Where the strings of an electric guitar leave the fingerboard, a small bar spaces them and ends their sounding length. It stands on the neck's flat top, which is the height datum, against the fingerboard's end: 43 mm wide, 6.35 mm thick at the centre, with a 305 mm radius on top. The first frets' crowns stand 1.1 mm above that. Behind the bar, 4.5 mm from the fingerboard, the head falls away at 14°.

Strings are 1.17, 0.91, 0.66, 0.43, 0.33 and 0.25 mm thick from the bass side, 7 mm apart. Each pulls 77 N and follows the head's slope behind the bar. They must slide when tuned, not rattle or jump out, and clear the level of the frets by 0.25 mm on the bass side, down to 0.1 mm on the treble side.

We build 5,000 guitars a year, and nobody should have to file slots by hand.

Filing six slots by hand on every guitar is the labour to avoid, so the nut is moulded in ABS with its slots finished. It is parted on its underside and has half a degree of draft.

It fills the 43 x 4.5 mm seat and is 8.4 mm high at the centre, curved like the fingerboard. Each slot has a round floor 0.1 mm wider than its string, and sides that lean out 15° so that string and mould come free. The floors slope 7° toward the head, half of the strings' 14° turn, and end at the front face, where the sounding length begins. They lie 0.7 to 0.85 mm below the top there, so the thin strings are sunk and the thickest is held past its middle.

A string presses down with 77 x 2 x sin 7° = 19 N. As drawn, the floors are straight, so the string bends only at their two ends and presses on each edge with 77 x 2 x sin 3.5° = 9.4 N. ABS yields at about 45 MPa, so under the thinnest string each edge gives way until it bears over 9.4 / (0.25 x 45) = 0.8 mm. At the front that lets the string down by about 0.8 x tan 7° / 2 = 0.05 mm, half of its 0.1 mm over the frets.

Before the mould is cut, the floors must therefore be arched lengthwise to a radius of 4.5 / sin 14° = 18.6 mm, level at the front face and falling at 14° at the back. The thinnest string then bears on the whole length, with 19 / (0.25 x 4.5) = 17 MPa, which ABS bears, though that slot will wear first.

The model, in CadQuery:

```python
"""String nut."""

from math import cos, radians, sin, sqrt, tan
import cadquery as cq

PLAY = 0.05  # added to the string's radius for each slot's floor
DRAFT = 1
GAUGES = (1.17, 0.91, 0.66, 0.43, 0.33, 0.25)
STRINGS = range(len(GAUGES))
NUT_PITCH = 7
NUT_W = 43
BOARD_T = 6.35
BOARD_R = 305
CROWN_H = 1.1
NUT_T, NUT_H = 4.5, 8.4
NUT_LIFT, NUT_FLARE = (0.25, 0.2, 0.2, 0.15, 0.1, 0.1), 15  # each slot's bottom over the frets' crowns, and the lean of its sides
HEAD_TILT = 14


def across(i, pitch):
    """x of string i."""
    return (i - (len(STRINGS) - 1) / 2) * pitch


def sag(x):
    """How far the fingerboard's curve falls at x."""
    return BOARD_R - sqrt(BOARD_R**2 - x**2)


def nut_slot(i):
    """x and z of the bottom of string i's slot, at the nut's front."""
    x = across(i, NUT_PITCH)
    return x, BOARD_T + CROWN_H + NUT_LIFT[i] - sag(x)


def across_board(section):
    """A section on the centre line, swept along the fingerboard's curve."""
    z = BOARD_T - BOARD_R
    return section.revolve(20, (0, z), (1, z)).rotate((0, 0, z), (0, 1, z), -10)


nut = cq.Workplane("XY").center(0, NUT_T / 2).rect(NUT_W, NUT_T).extrude(NUT_H + 1, taper=DRAFT / 2)
top = (
    cq.Workplane("YZ")
    .polyline([(-1, NUT_H), (1.5, NUT_H), (NUT_T + 1, NUT_H - 1), (NUT_T + 1, NUT_H + 3), (-1, NUT_H + 3)])
    .close()
)
nut = nut.cut(across_board(top))
for i in STRINGS:
    (x, z), r, lean = nut_slot(i), GAUGES[i] / 2 + PLAY, radians(NUT_FLARE)
    foot, mouth = (r * cos(lean), r - r * sin(lean)), (r / cos(lean) + (2 - r) * tan(lean), 2)
    slot = (
        cq.Workplane("XY", origin=(x, 0, z))
        .transformed(rotate=(90 - HEAD_TILT / 2, 0, 0))
        .moveTo(-foot[0], foot[1])
        .threePointArc((0, 0), foot)
        .lineTo(*mouth)
        .lineTo(-mouth[0], mouth[1])
        .close()
        .extrude(2 * NUT_T, both=True)
    )
    nut = nut.cut(slot)

result = nut
```
